The core of a double-diaphragm pump holds the shaft's sleeve and leads air between the valve and the space behind each diaphragm. Take the shaft axis and pump middle as datum. The 32.05 mm sleeve has a shoulder and a circlip bearing at 39.8 mm either side; its pilot galleries lie at 23 mm either side and its vent in the middle, where a waist 27.5 mm across and 20 mm long lets spent air pass round the sleeve. Chamber tongues, 169.8 mm across, bottom at 57 mm. A 65 mm plate on the shaft comes within 42.4 mm of the middle. The valve's gasket face is 42.5 mm in front, with ports at heights 0 (exhaust) and ±12 mm and pilot holes at ±37 mm. Four 1/4 in screws at ±18.5 by ±25.5 mm run through to an exhaust plate 60 mm behind. Air reaches 8.6 bar, the chambers squeeze with 21 kN, and the sleeve takes 9.1 kN endways. Yearly need: 4,000.

One casting carries the squeeze, the sleeve and all the air passages. A356 aluminium is gravity die cast, with a slide for each air dish, and heat treated to T6. The dish floors lie at 40 mm, leaving 2.4 mm behind the moving plate. Level ribs stiffen each dish's front beside the valve.

Each rim has a turned socket 170 mm across, so a tongue centres with 0.1 mm of radial play and bottoms on the machined land. The sleeve's seat is bored to 32 mm, which gives a 0.05 mm press fit.

The block is hollow and open to the rear, and spent air crosses it to the exhaust plate. Two 8 mm passages lead from the outer valve ports to the dishes. Pilot air runs in channels 4.2 mm wide and 2 mm deep in the front face, closed by the gasket, then down 4 mm holes to the sleeve. Open channels avoid long cross drillings and plugs.

The model, in build123d:

```python
"""Centre section."""

import math
from build123d import *

DRAFT = 1.2  # the large castings part in the upright plane through the shaft
STOCK = 1.5  # on cast faces that are machined
EDGE_R = 1.5
RIM_R = 87.5
RIM_IN_R = 71
SEAM_X = 60
SEAM = 1.2
JOINT_X, LAND_GAP, LAND_R, LAND_ROUND = 58, 2, 73, 3  # two rounded lands pinch the diaphragm inside its bead
FLANGE_X = JOINT_X - LAND_GAP / 2
SOCKET_R = 85
PAD_RISE = 6
SPIGOT_H = 2.8
INNER_T = 2.5
OUTER_X = JOINT_X + PAD_RISE + SPIGOT_H / 2
INNER_X = OUTER_X - SPIGOT_H - INNER_T
STROKE = 32
SLEEVE_X = INNER_X - STROKE / 2
SEAT_OF_SLEEVE = 32
SEAT_LEAD = 0.5
COLLAR_W = 1.6
COLLAR_EDGE = 2.6
COLLAR_PLAY = 0.1
GALLERY_D = 22
GALLERY_X = 23
BLOCK_W, BLOCK_H, BLOCK_FRONT, PAD_Y, REAR_Y, HUB_R, DISH_X = 78, 104, 41, 42.5, 60, 21, 40
HUB_X, HUB_SPOT_R = SLEEVE_X - COLLAR_EDGE - COLLAR_W - COLLAR_PLAY, 22  # the sleeve's shoulder and circlip bear here
HOLLOW_W, HOLLOW_H, HOLLOW_FRONT = 57, 90, 33  # exhaust hollow
FIN_T, FIN_TOP, RIB_T, RIB_Z = 6, 76, 8.5, (12.5, 38.5)
PORT_PITCH, PORT_D, PORT_Y, EXHAUST_D = 12, 8, 29, 12  # air passages
PILOT_Z, PILOT_D, CHANNEL_W, CHANNEL_DEPTH = 37, 4, 4.5, 2  # wide enough to empty an end of the valve faster than air seeps in
CHANNEL = [(0, PILOT_Z), (0, 28), (13.5, 16), (13.5, 0), (GALLERY_X, 0)]  # pilot air, under the gasket
FLANGE_W = 39
FLANGE_H = 90
TONGUE_W = 20
EAR_W = 60
LUG_R = 6.5
SCREW_X = 18.5
SCREW_Z = 25.5
SCREW_HOLE = 7
PLATE_W = 68
SKIRT_X = (125, 132)
UP = (Align.CENTER, Align.CENTER, Align.MIN)
DOWN = (Align.CENTER, Align.CENTER, Align.MAX)


def facing(y):
    """The plane at y that looks away from the middle."""
    return Plane((0, y, 0), x_dir=(1, 0, 0), z_dir=(0, y, 0))


def outline(points):
    """A polygon; a third number rounds that corner."""
    with BuildSketch() as shape:
        Polygon(*[point[:2] for point in points], align=None)
        for point in points:
            if len(point) == 3:
                fillet(shape.vertices().sort_by_distance(point[:2])[0], point[2])
    return shape.sketch


def mirrored(points):
    """The corners of a symmetric outline, from those of its right half."""
    return points + [(-x, *rest) for x, *rest in reversed(points) if x]


def turned(points, axis=Axis.Z):
    """The outline (x, z) revolved."""
    with BuildPart() as body:
        with BuildSketch(Plane.XZ):
            add(outline(points))
        revolve(axis=axis)
    return body.part


def rib(points, z):
    """A level rib with the outline (x, y), which thins away from the parting."""
    tip = RIB_T / 2 - RIM_R * math.tan(math.radians(DRAFT))
    with BuildPart() as body:
        with BuildSketch(Plane.XY.offset(z)):
            add(outline(points))
        extrude(amount=RIB_T, both=True)
        with BuildSketch(Plane.YZ), Locations((0, z)):
            add(outline(mirrored([(0, -RIB_T / 2), (RIM_R, -tip), (RIM_R, tip), (0, RIB_T / 2)])))
        extrude(amount=SKIRT_X[1], mode=Mode.INTERSECT)
        fillet(body.edges(Select.NEW), 1)
    return body.part


def drilled(d, depth):
    """A blind hole down from z = 0 with a 140 degree point."""
    return turned([(0, 0), (0, -depth - point_of(d)), (d / 2, -depth), (d / 2, 0)])


def point_of(d):
    return d / 2 * math.tan(math.radians(20))


def screw_places():
    return GridLocations(2 * SCREW_X, 2 * SCREW_Z, 2, 2)


def rim_cut(corners):
    """What is machined off a rim whose land lies at x = 0 and looks along +x; corners are (x, r), from the land outward."""
    edge, top = LAND_R - LAND_ROUND, 8
    return turned([(top, edge - 0.5), (-2 * LAND_ROUND, edge - 0.5), (-2 * LAND_ROUND, edge), (0, edge, LAND_ROUND), *corners,
                   (corners[-1][0], RIM_R + 1), (top, RIM_R + 1)], Axis.X)


def valve_face():
    """The outline that valve flange, gasket and pad share."""
    with BuildSketch() as face:
        Rectangle(FLANGE_W, 2 * SCREW_Z)
        RectangleRounded(TONGUE_W, FLANGE_H, 6)
        SlotOverall(EAR_W, 2 * LUG_R - 2)
        with Locations((0, SCREW_Z), (0, -SCREW_Z)):
            SlotCenterToCenter(2 * SCREW_X, 2 * LUG_R)
        fillet([v for v in face.vertices() if abs(v.X) in (FLANGE_W / 2, TONGUE_W / 2) and abs(v.Y) < PILOT_Z], 2)
    return face.sketch


def air_dish():
    """The room behind the right diaphragm, with the cored half of the sleeve's seat."""
    core_r, end = SEAT_OF_SLEEVE / 2 - 1.2, SEAM_X + STOCK
    return turned([(0, 0), (end + 10, 0), (end + 10, RIM_IN_R), (end, RIM_IN_R), (50, RIM_IN_R - 0.8, 6), (DISH_X, 58, 8), (DISH_X, HUB_SPOT_R + 4),
                   (HUB_X + STOCK, HUB_SPOT_R + 2), (HUB_X + STOCK, core_r), (0, core_r - 1)], Axis.X)


def exhaust_hollow():
    """The room in the block, open to the rear, between the screws' lugs and round the web that carries the sleeve."""
    with BuildPart() as hollow:
        with BuildSketch(Plane.XZ.offset(-REAR_Y - STOCK)) as plan:
            RectangleRounded(HOLLOW_W, HOLLOW_H, 7)
            with GridLocations(HOLLOW_W, 2 * SCREW_Z, 2, 2):
                SlotCenterToCenter(HOLLOW_W - 2 * SCREW_X, 2 * LUG_R, mode=Mode.SUBTRACT)
            fillet([v for v in plan.vertices() if abs(v.X) > HOLLOW_W / 2 - 1 and abs(v.Y) < SCREW_Z + LUG_R + 1], 4)
        extrude(amount=REAR_Y + STOCK + HOLLOW_FRONT, taper=DRAFT)
        with BuildSketch(Plane.YZ):
            add(outline([(-PAD_Y, -HUB_R - 3), (HUB_R, -HUB_R - 1, 10), (HUB_R, HUB_R + 1, 10), (-PAD_Y, HUB_R + 3)]))
        extrude(amount=BLOCK_W, both=True, mode=Mode.SUBTRACT)
        fillet(hollow.edges().group_by(Axis.Y)[0], EDGE_R)
    return hollow.part


def centre_casting():
    with BuildPart() as centre:
        add(turned([(32, 0), (SEAM_X + 1 + STOCK, 0), (SEAM_X + 1 + STOCK, RIM_IN_R - 1), (SEAM_X + 1, RIM_R),
                    (45.5, RIM_R, EDGE_R), (44.5, 76, 2), (36, 69, 12), (32, 38)], Axis.X))
        for z in (RIB_Z[0], -RIB_Z[0]):
            add(rib([(21.5, -30), (48, -30), (48, -84), (22.7, -84, 2)], z))
            fillet(centre.edges(Select.NEW), EDGE_R)
        for z in (RIB_Z[1], -RIB_Z[1]):
            add(rib([(25.5, -30), (50, -30), (50, -77), (27, -73, 18)], z))
            fillet(centre.edges(Select.NEW), EDGE_R)
        mirror(about=Plane.YZ)
        for reach in (BLOCK_FRONT, -REAR_Y - STOCK):
            with BuildSketch(Plane.XZ):
                RectangleRounded(BLOCK_W, BLOCK_H, 3)
            extrude(amount=abs(reach), dir=(0, -reach, 0), taper=DRAFT)
        with BuildSketch(Plane.YZ):  # fins above and below the block
            root = BLOCK_H / 2 - 0.3
            add(outline(mirrored([(FIN_T, 0), (FIN_T, root), (FIN_T / 2, root, 2.5), (FIN_T / 2, FIN_TOP, FIN_T / 2 - 0.1)])))
            mirror(about=Plane.XZ)
        extrude(amount=48, both=True)
        with BuildSketch(facing(-BLOCK_FRONT)):
            add(valve_face())
        extrude(amount=PAD_Y + STOCK - BLOCK_FRONT, taper=5)
        for turn in (0, 180):
            with BuildSketch(facing(-PAD_Y - STOCK).rotated((0, turn, 0))):
                with BuildLine():
                    FilletPolyline(*CHANNEL, radius=5)
                    offset(amount=CHANNEL_W / 2)
                make_face()
            extrude(amount=CHANNEL_DEPTH + STOCK, dir=(0, 1, 0), taper=5, mode=Mode.SUBTRACT)
        add([exhaust_hollow(), air_dish(), air_dish().rotate(Axis.Y, 180)], mode=Mode.SUBTRACT)
    return centre.part


with BuildPart() as centre:
    add(centre_casting())
    with Locations(facing(-PAD_Y)):
        Box(2 * 21, BLOCK_H, STOCK, align=UP, mode=Mode.SUBTRACT)
        with Locations((0, 0), (0, SCREW_Z), (0, -SCREW_Z)):
            Box(EAR_W + 2, 2 * LUG_R + 1, STOCK, align=UP, mode=Mode.SUBTRACT)
        with screw_places():
            Hole(SCREW_HOLE / 2, PAD_Y + REAR_Y + STOCK)
        Hole(PORT_D / 2, PAD_Y)
    with Locations(facing(REAR_Y)):
        Box(PLATE_W + 2, BLOCK_H, STOCK + 1, align=UP, mode=Mode.SUBTRACT)
        Hole(EXHAUST_D / 2, REAR_Y)
    Cylinder(SEAT_OF_SLEEVE / 2, 2 * JOINT_X, rotation=(0, 90, 0), mode=Mode.SUBTRACT)
    with BuildPart(mode=Mode.PRIVATE) as side:  # the upper port and the upper pilot belong to the right dish
        add(Pos(X=FLANGE_X) * rim_cut([(0, SOCKET_R), (SEAM_X - SEAM / 2 - FLANGE_X, SOCKET_R)]))
        with Locations(Plane.YZ.offset(HUB_X)):
            Cylinder(HUB_SPOT_R, 2 * STOCK, align=UP)
            Cone(SEAT_OF_SLEEVE / 2 - SEAT_LEAD, SEAT_OF_SLEEVE / 2 + SEAT_LEAD, 2 * SEAT_LEAD, align=DOWN)
        with Locations(Plane.YZ.offset(DISH_X)):
            add(Pos(-PORT_Y, PORT_PITCH) * drilled(PORT_D, DISH_X + PORT_D))
        with Locations(facing(-PAD_Y)):
            add(Pos(0, PORT_PITCH) * drilled(PORT_D, PAD_Y - PORT_Y))
            add(Pos(GALLERY_X, 0) * drilled(PILOT_D, PAD_Y - GALLERY_D / 2))
    add([side.part, side.part.rotate(Axis.Y, 180)], mode=Mode.SUBTRACT)

result = centre.part
```
